A wheel turns on a hollow moulded stub under water and must be kept from sliding off. Four per machine, 120,000 a year.

Datum: stub axis, z from the hull's side outward.

- The stub ends at z = 28: 29.5 mm outside, 25 mm bore. A central boss, 8.7 mm across, also ends there and has a pilot hole for a 4.2 mm thread-forming screw.
- In the bore, four radial ribs about 1.5 mm thick, at right angles, join boss and wall up to z = 23.
- The wheel's hub and its bush end at z = 27.5 and reach from radius 15 to 20.2, less a groove between them from radius 16.65 to 17.2. They turn at 22 rpm, both ways.
- A cap turns with the wheel. Its underside is at z = 35.9, its clips begin at radius 31.5.
- Outward push up to 112 N, if the machine hangs by one wheel.
- Gritty pool water, no grease.

The wheel rubs on this piece in both directions, and the rubbing must not unscrew it. That sets the shape: a thrust flange with a plug that cannot turn.

The flange is 41 mm across and 2.5 mm thick. It covers the whole end of the hub and leaves a gap of 0.5 mm. At 112 N the pressure is 112/517 mm² = 0.2 MPa, which acetal takes wet and without grease.

The plug is a ring 24.7 mm across, so it centres in the stub's bore. It reaches 7.5 mm in. Four notches, 1.9 mm wide, drop over the stub's ribs by about 2.5 mm and take the friction torque instead of the screw.

One 4.2 mm screw through the middle draws the flange onto the stub. Its head ends about 2 mm under the cap. The piece is injection moulded, parted on the thrust face, and needs no slides.

The model, in OpenSCAD:

```openscad
// Wheel retainer.

$fn = 96;

STUB_Z = 28;
CLEAR = 4.6;  // hole for the 4.2 screw
eps = 0.01;

// Fillet between the plate and the skirt's leaning inner wall
fillet_r = 1;
lean = atan(0.1 / 7.5);
reach = fillet_r * tan((90 - lean) / 2);
steps = 16;

module section() {
    polygon(concat(
        [[CLEAR / 2, STUB_Z]],
        [for (i = [0 : steps])
            let (a = 90 - (90 - lean) * i / steps)
            [10.2 - reach + fillet_r * cos(a), STUB_Z - fillet_r + fillet_r * sin(a)]],
        [
            [10.3, STUB_Z - 7.5],
            [11.85, STUB_Z - 7.5],
            [12.25, STUB_Z - 7],
            [12.35, STUB_Z],
            [20.5, STUB_Z],
            [20.3, STUB_Z + 2.5],
            [CLEAR / 2, STUB_Z + 2.5]
        ]
    ));
}

module plug() {
    difference() {
        rotate_extrude() section();

        // the stub's ribs keep it from turning and undoing its screw
        for (a = [0, 90])
            rotate([0, 0, a])
                translate([-15, -1.9 / 2, STUB_Z - 7.5 - eps])
                    cube([30, 1.9, 2.8 + eps]);
    }
}

plug();
```
